Fingers must be kept out of a small belt drive, and the guard must come off only with a tool. Depths are from the rear face of the plate on which it sits.

The plate is 54 x 108 mm, with tapped M3 holes, 8 mm deep, 5.5 mm in from its edges. Two pulleys, up to 22 mm in diameter, reach 20 mm out. One is 25 mm above the plate's lower edge, the other 54 mm higher and adjustable by 2.5 mm up and down. Each has 20 teeth of 3 mm pitch, and their belt is 168 mm long. Around the upper one are four motor screws on a 31.8 mm square, with 9 mm washers, standing 6 mm out; they move with it. The next machine station allows 32 mm of depth. Expect knocks, dust and oil mist. Screw heads should not stick out. The run is 800 a year.

This is a deep, thin-walled box. Milled from solid, about 70 % of the block would become chips, so at 800 a year I cast it in a permanent mould in A356. It is then powder-coated.

The mould asks for draft, 2.5° on the walls inside and out and half that in the corner notches, and for even walls: about 3 mm at the sides, 3 to 4 mm in the slightly crowned back. The cover is 26.5 mm deep outside and 22.5 mm inside, which clears the pulleys by 2.5 mm.

The screws stand in open corner notches, with their heads seated 16 mm from the rim. M3 x 22 screws then reach 6 mm into the plate, and the heads stay below the back. Each notch needs a post inside the corner. Near the rim the posts shrink to a 3.2 mm radius to make room for the motor's washers, which still touch them after about 2.2 mm of upward adjustment. That is 0.3 mm short of the full adjustment, but the belt stops the motor sooner: it just fits at 54 mm (2 x 54 + 20 x 3 = 168 mm), and another 2.2 mm would have to stretch it by 4.4 mm, or 2.6 %, far more than tensioning does.

The rim is faced after casting so that it closes flat.

The model, in FreeCAD:

```python
"""Belt cover."""

import math

import FreeCAD as App
import Part
from FreeCAD import Vector

CLEARANCE = {3: 3.4, 4: 4.5, 5: 5.5, 6: 6.6}
PLATE_WIDTH = 54
PLATE_HEIGHT = 108
PLATE_R = 2
PLATE_BELOW = 25
PLATE_MIDDLE = PLATE_HEIGHT / 2 - PLATE_BELOW
COVER_DEPTH, COVER_CROWN, COVER_R, COVER_INSET = 26.5, 1, 3, 5.5
COVER_DRAFT = 2.5  # for the die
NOTCH_R, NOTCH_FLOOR, COVER_SCREW = 3.5, 16, 3
COVER_WALL, POCKET_R, POCKET_FLOOR_R, POCKET_STEPS = 3, 2.2, 1, ((3.2, 12.5), (6, 22.5))  # corner boss radius and depth of each step


def square(side):
    return [(x * side / 2, y * side / 2) for x, y in ((1, 1), (-1, 1), (-1, -1), (1, -1))]


COVER_HOLES = [(x * (PLATE_WIDTH / 2 - COVER_INSET), PLATE_MIDDLE + y * (PLATE_HEIGHT / 2 - COVER_INSET)) for x, y in square(2)]
PLATE_CORNERS = [(x * PLATE_WIDTH / 2, PLATE_MIDDLE + y * PLATE_HEIGHT / 2) for x, y in square(2)]


def rounded_wire(corners, z):
    """A closed outline with right-angled corners, each given as (x, y, radius)."""
    points = [Vector(x, y, z) for x, y, r in corners]
    arcs = []
    for i, (x, y, r) in enumerate(corners):
        p = points[i]
        back = (points[i - 1] - p).normalize()
        ahead = (points[(i + 1) % len(points)] - p).normalize()
        arcs.append((p + back * r, p + (back + ahead) * (r * (1 - math.sqrt(0.5))), p + ahead * r))
    edges = []
    for i, arc in enumerate(arcs):
        edges.append(Part.Arc(*arc).toShape())
        edges.append(Part.LineSegment(arc[2], arcs[(i + 1) % len(arcs)][0]).toShape())
    return Part.Wire(edges)


def plate_wire(inset, z):
    points = [Vector(x * (PLATE_WIDTH / 2 - inset), PLATE_MIDDLE + y * (PLATE_HEIGHT / 2 - inset), z) for x, y in square(2)]
    return Part.makePolygon(points + points[:1])


def notch_wire(centre, grow, z):
    side = 2 * (COVER_INSET + NOTCH_R + grow)
    return rounded_wire([(centre[0] + x, centre[1] + y, NOTCH_R + grow) for x, y in square(side)], z)


def pocket_wire(boss_r, inset, z):
    wall_x = PLATE_WIDTH / 2 - COVER_WALL - inset
    wall_y = PLATE_HEIGHT / 2 - COVER_WALL - inset
    boss_x = PLATE_WIDTH / 2 - COVER_INSET - boss_r - inset
    boss_y = PLATE_HEIGHT / 2 - COVER_INSET - boss_r - inset
    corners = []
    for x, y in square(2):
        steps = [
            (x * wall_x, PLATE_MIDDLE + y * boss_y, POCKET_R - inset),
            (x * boss_x, PLATE_MIDDLE + y * boss_y, boss_r + inset),
            (x * boss_x, PLATE_MIDDLE + y * wall_y, POCKET_R - inset),
        ]
        corners += steps if x * y > 0 else steps[::-1]
    return rounded_wire(corners, z)


def cover_pocket(boss_r, depth):
    inset = depth * math.tan(math.radians(COVER_DRAFT))
    pocket = Part.makeLoft([pocket_wire(boss_r, 0, 0), pocket_wire(boss_r, inset, depth)], True, True)
    return pocket.makeFillet(POCKET_FLOOR_R, [e for e in pocket.Edges if e.BoundBox.ZMin > depth / 2])


def cover_casting():
    """The rim is at z = 0, the crowned back toward +z; y = 0 is the lower pulley's axis, 25 mm above the lower edge."""
    low, high, side = -PLATE_BELOW, PLATE_HEIGHT - PLATE_BELOW, COVER_DEPTH - COVER_CROWN
    height = 2 * COVER_DEPTH
    inset = height * math.tan(math.radians(COVER_DRAFT))
    cover = Part.makeLoft([plate_wire(0, 0), plate_wire(inset, height)], True, True)

    x = -PLATE_WIDTH
    sides = Part.makePolygon([Vector(x, low, side), Vector(x, low, 0), Vector(x, high, 0), Vector(x, high, side)])
    crown = Part.Arc(Vector(x, high, side), Vector(x, PLATE_MIDDLE, COVER_DEPTH), Vector(x, low, side)).toShape()
    profile = Part.Face(Part.Wire(sides.Edges + [crown]))
    cover = cover.common(profile.extrude(Vector(2 * PLATE_WIDTH, 0, 0)))
    cover = cover.makeFillet(COVER_R, [e for e in cover.Edges if e.CenterOfMass.z > side])

    grow = COVER_DEPTH * math.tan(math.radians(COVER_DRAFT / 2))
    notches = [
        Part.makeLoft([notch_wire(c, 0, NOTCH_FLOOR), notch_wire(c, grow, NOTCH_FLOOR + COVER_DEPTH)], True, True)
        for c in PLATE_CORNERS
    ]
    cover = cover.cut(notches).removeSplitter()
    # the upright corners below the notches
    cover = cover.makeFillet(PLATE_R, [e for e in cover.Edges if abs(e.CenterOfMass.z - NOTCH_FLOOR / 2) < 1])
    return cover.cut([cover_pocket(*step) for step in POCKET_STEPS]).removeSplitter()


holes = [Part.makeCylinder(CLEARANCE[COVER_SCREW] / 2, COVER_DEPTH, Vector(x, y, -1)) for x, y in COVER_HOLES]
result = cover_casting().cut(holes)
Part.show(result)
```
